This part joins a toy robot's head to its body. From the horizontal shoulder axis, with x across the robot, it fills a 33.3 mm wide opening in a body barrel of 19 mm radius, whose lower edges lie 1.1 to 1.3 mm above the axis and end in 6 mm corners; inside, on each side, two 1.1 mm ribs stand 7 mm before and behind the axis from x = 16.65 mm outward, notched between heights 10.7 and 13.1 mm as far as x = 21.15 mm, and the body halves close from the sides. The head's 29 by 24 mm neck steps in to a plug with 5.2 mm corners that tapers from 24.3 by 19.3 mm at height 19.1 mm to 24.2 by 19.2 mm at 13 mm, takes a 2.6 mm screw from below on centre, has a gate mark 7 mm to the right, must not turn and pulls with 15 N when the robot is lifted; 100,000 a year.

The body halves already close from the sides, so they can hold this part without screws. I give it an ear on each side, 18 mm wide and 2.2 mm thick, that slides into the notched ribs. Two keys on each ear stand just inside the two ribs and fix it fore and aft.

With all 15 N on one ear, 4.5 mm out, the moment is 68 N·mm. The 1.5 mm cheek that carries the ear is 25 mm wide there and sees 68 / 9.5 = 7 MPa, easy for ABS.

A tapered cup takes the neck's plug with about 0.1 mm a side, so the flat sides stop the head turning and the screw only pulls. A shallow dish in its floor clears the gate mark. Two ribs run from the cup to the hem. When the head is pushed down, the ears land first, after 0.1 mm; the hem stands 0.3 to 0.5 mm above the body's edge, and lands only when a hard push has bent the ears and cheeks by about another 0.2 mm. It is injection moulded, drawn upward, with the core forming everything under the saddle.

CAD program (CadQuery, mm):

```python
"""Collar. About the shoulder axis."""

import cadquery as cq

WALL = 1.5
RIB = 1.3
DRAFT = 1.0
LEAST_DRAFT = 0.6
PLAY = 0.15
CLEAR_D = 2.9
BARREL_R = 19
COLLAR_W, COLLAR_HEM, COLLAR_TOP, NECK_FOOT = 33, 1.6, 19, 13
NECK_W, NECK_L, NECK_R, NECK_STEP, NECK_GATE_X = 29, 24, 7.5, 2.3, 7
COLLAR_EAR_X, COLLAR_EAR_T, COLLAR_RIB_Y = 21, 2.2, 7


def neck(grow=0):
    return cq.Sketch().rect(NECK_W + 2 * grow, NECK_L + 2 * grow).vertices().fillet(NECK_R + grow).reset()


r, floor = BARREL_R - 0.15, NECK_FOOT - WALL
barrel = cq.Workplane("YZ").circle(r - WALL / 2).extrude(COLLAR_W, both=True)

rim = (
    cq.Workplane("XY", origin=(0, 0, floor))
    .placeSketch(neck(1.4))
    .extrude(COLLAR_TOP - floor, taper=9)
    .faces(">Z")
    .edges()
    .fillet(0.5)
    .cut(barrel)
)

# its ear lies in the notches of two ribs, and its keys between them
side, low, key = COLLAR_W / 2, NECK_FOOT - COLLAR_EAR_T, COLLAR_RIB_Y - 0.55 - PLAY
ear = (
    cq.Workplane("XZ")
    .polyline([(side - 1, low), (COLLAR_EAR_X, low), (COLLAR_EAR_X, NECK_FOOT - 0.5), (COLLAR_EAR_X - 0.8, NECK_FOOT), (side - 1, NECK_FOOT)])
    .close()
    .extrude(9, both=True)
)
keys = (
    cq.Workplane("XY", origin=(0, 0, NECK_FOOT - 0.6))
    .polyline([(side - 1, key - 1.5), (COLLAR_EAR_X - 0.2, key - 1.5), (COLLAR_EAR_X - 0.2, key - 0.4), (COLLAR_EAR_X - 1, key), (side - 1, key)])
    .close()
    .extrude(3.2, taper=DRAFT)
    .mirror("XZ", union=True)
)
cheek = (
    cq.Workplane("XZ")
    .polyline([(side - WALL, low), (side, low), (side - 0.1, r), (side - WALL - 0.1, r)])
    .close()
    .extrude(r, both=True)
    .union(ear)
    .union(keys)
    .intersect(barrel)
)

# from the cup to the hem, which bears on the body, after the ears, when the head is pushed hard
arch = (
    cq.Workplane("YZ")
    .polyline([(-r + 2, COLLAR_HEM), (r - 2, COLLAR_HEM), (8, floor - 2.5), (-8, floor - 2.5)])
    .close()
    .extrude(COLLAR_W)
)
rib = (
    cq.Workplane("XY", origin=(COLLAR_W / 4, 0, r))
    .rect(RIB, 2 * r)
    .extrude(COLLAR_HEM + 0.5 - r, taper=LEAST_DRAFT)
    .cut(arch)
    .intersect(barrel)
)

front = (
    cq.Workplane("XZ")
    .polyline([(-COLLAR_W / 2 + 0.15, COLLAR_HEM), (COLLAR_W / 2 - 0.15, COLLAR_HEM), (COLLAR_W / 2 - 0.4, 24), (-COLLAR_W / 2 + 0.4, 24)])
    .close()
    .extrude(r + 1, both=True)
    .edges("|Y and <Z")
    .fillet(6)
)
collar = (
    cq.Workplane("YZ")
    .circle(r)
    .circle(r - WALL)
    .extrude(COLLAR_W, both=True)
    .intersect(front)
    .union(rim)
    .union(rib)
    .union(rib.mirror("YZ"))
)

# Cup for the neck, and the cheeks that carry the ears
cup = (
    cq.Workplane("XY", origin=(0, 0, COLLAR_TOP - 0.5))
    .placeSketch(neck(WALL - NECK_STEP))
    .extrude(floor - COLLAR_TOP + 0.5, taper=LEAST_DRAFT)
)
pocket = (
    cq.Workplane("XY", origin=(0, 0, COLLAR_TOP + 0.1))
    .placeSketch(neck(0.1 - NECK_STEP))
    .extrude(NECK_FOOT - COLLAR_TOP - 0.1, taper=DRAFT)
)
screw_hole = cq.Workplane("XY", origin=(0, 0, floor - 1)).circle(CLEAR_D / 2).extrude(WALL + 2)
# clears the neck's gate mark
gate = cq.Workplane("XY", origin=(NECK_GATE_X, 0, NECK_FOOT + 0.1)).circle(5.4 / 2).extrude(-0.65, taper=45)

collar = (
    collar.union(cup)
    .cut(pocket)
    .cut(screw_hole)
    .cut(gate)
    .union(cheek)
    .union(cheek.mirror("YZ"))
)

result = collar
```
